The rim carries a soft tyre on an indoor robot car that hits walls and is handled by children. Measured outward from its inner edge, the hub's face lies at 13.7 mm: a flange 23 mm across with a 5.1 mm recess, free for 2 mm of depth at its centre, and two posts 25.5 mm apart with pilots for 2.9 mm countersunk screws with 5.8 mm heads. The tyre has a relaxed bore of 59.5 mm by 19 mm and, at its outer end, a 1 mm lip with a 54.5 mm opening; it must not turn on the rim at 0.1 N·m, the wheel bears 1.4 N, screw heads must not stand beyond the outer face, and 10,000 rims are needed a year.

Holding the tyre without glue is the main task. The rim measures 61.2 mm over 120 serrations, each 0.7 mm deep, which stretches the tyre by about 3% and keys it against turning. It is widest at the outer face and narrows inward by 1° a side. The tyre tries to slide toward the small end, which pulls its lip against the face, and the same slope is the mould's draft.

I mould it in ABS. A 2.5 mm web with four spokes joins the ring to the hub. It is sunk 2.8 mm below the face, so the countersunk heads, which stand about 1.3 mm proud of the web, stay inside the wheel.

A 5 mm spigot, 1.4 mm long, centres the rim in the hub's recess, leaving the screws to clamp it and pass on the torque. There are four 3.3 mm holes, one per spoke, so the rim fits at any quarter turn. The centre also has a square boss with a slot.

The model, in build123d:

```python
"""Wheel rim."""

from functools import cache
from math import cos, radians, sin, tan
from build123d import *

BASE = (Align.CENTER, Align.CENTER, Align.MIN)
TOP = (Align.CENTER, Align.CENTER, Align.MAX)
DRAFT = 1
LEAD_IN = 0.3
WHEEL_SCREW_HOLE = 3.3
RIM_D = 61.2
RIM_BORE = 52.6
RIM_W = 19
SERRATIONS, SERRATION_H = 120, 0.7
WEB_T, WEB_SUNK, WEB_D, WEB_BLEND_R = 2.5, 2.8, 47, 3.5
SPOKES, WINDOW_ANGLE, WINDOW_INNER_D, WINDOW_OUTER_D = 4, 45, 25, 52
BOLT_CIRCLE = 25.5
BOSS_SIDE, BOSS_H, BOSS_FRAME, BOSS_RIB, BOSS_POCKET, BOSS_HOLE = 11.3, 0.6, 1.4, 1, 2, 2.5
BOSS_SLOT_L, BOSS_SLOT_W, BOSS_SLOT_DEPTH = 4.4, 1, 1
PIT_D, PIT_DEPTH, PIT_CIRCLE = 2, 0.4, 44
SPIGOT_D, SPIGOT_L = 5, 1.4  # centres the rim on the hub
WEB_BACK = RIM_W - WEB_SUNK - WEB_T


def polar(radius, angle):
    return radius * cos(radians(angle)), radius * sin(radians(angle))


def lean(height, angle=DRAFT):
    return height * tan(radians(angle))


def turned(*corners):
    """A section of (radius, height) corners, to be revolved about z."""
    with BuildSketch(Plane.XZ) as section:
        Polygon(*corners, align=None)
    return section.sketch


def serration(diameter, count, height):
    with BuildSketch() as outline:
        Polygon(*[polar(diameter / 2 - height * (k % 2), k * 180 / count) for k in range(2 * count)], align=None)
    return outline.sketch


def rim_back_room():
    """The hollow behind the spokes, as a section."""
    bore, dish = RIM_BORE / 2, WEB_SUNK / 2
    return turned((0, 0), (bore + lean(WEB_BACK + dish), 0), (bore, WEB_BACK + dish), (WEB_D / 2 + 0.5, WEB_BACK), (0, WEB_BACK))


@cache
def make_wheel_rim():
    face = RIM_W - WEB_SUNK
    with BuildPart() as rim:
        # Widest at its face, so that the stretched tyre draws itself against its lip
        loft([serration(RIM_D - 2 * lean(RIM_W), SERRATIONS, SERRATION_H), Pos(0, 0, RIM_W) * serration(RIM_D, SERRATIONS, SERRATION_H)], ruled=True)
        revolve(rim_back_room(), Axis.Z, mode=Mode.SUBTRACT)
        # Dished face, which blends into the ring
        with BuildSketch(Plane.XZ):
            with BuildLine():
                Polyline((RIM_BORE / 2, RIM_W), (0, RIM_W), (0, face), (WEB_D / 2, face))
                RadiusArc((WEB_D / 2, face), (RIM_BORE / 2, RIM_W), -WEB_BLEND_R)
            make_face()
        revolve(axis=Axis.Z, mode=Mode.SUBTRACT)
        # Windows between the spokes
        with BuildSketch(Plane.XY.offset(RIM_W)):
            with PolarLocations(0, SPOKES, 180 / SPOKES):
                Polygon((0, 0), polar(RIM_D, -WINDOW_ANGLE / 2), polar(RIM_D, WINDOW_ANGLE / 2), align=None)
            Circle(WINDOW_OUTER_D / 2, mode=Mode.INTERSECT)
            Circle(WINDOW_INNER_D / 2, mode=Mode.SUBTRACT)
        extrude(amount=-(WEB_SUNK + WEB_T + 1), taper=DRAFT, mode=Mode.SUBTRACT)
        # Square centre boss with four cored corners
        with Locations((0, 0, face)):
            Box(BOSS_SIDE, BOSS_SIDE, BOSS_H, rotation=(0, 0, 45), align=BASE)
        with BuildSketch(Plane.XY.offset(face + BOSS_H)):
            inside = BOSS_SIDE - 2 * BOSS_FRAME
            diamond = inside * cos(radians(45)) + BOSS_RIB / 2
            Rectangle(inside, inside, rotation=45)
            Rectangle(diamond, diamond, mode=Mode.SUBTRACT)
        extrude(amount=-BOSS_POCKET, mode=Mode.SUBTRACT)
        # Slot across its centre hole
        with BuildSketch(Plane.XY.offset(face + BOSS_H)):
            SlotOverall(BOSS_SLOT_L, BOSS_SLOT_W)
        extrude(amount=-BOSS_SLOT_DEPTH, mode=Mode.SUBTRACT)
        with Locations((0, 0, WEB_BACK)):
            Cylinder(SPIGOT_D / 2, SPIGOT_L, align=TOP)
        chamfer(rim.edges().filter_by(GeomType.CIRCLE).filter_by_position(Axis.Z, WEB_BACK - SPIGOT_L - 0.1, WEB_BACK - SPIGOT_L + 0.1), LEAD_IN)
        with Locations((0, 0, face)):
            Hole(BOSS_HOLE / 2)
            with PolarLocations(BOLT_CIRCLE / 2, SPOKES):
                Hole(WHEEL_SCREW_HOLE / 2)
            with PolarLocations(PIT_CIRCLE / 2, 2):
                Hole(PIT_D / 2, PIT_DEPTH)
    return rim.part


result = make_wheel_rim()
```
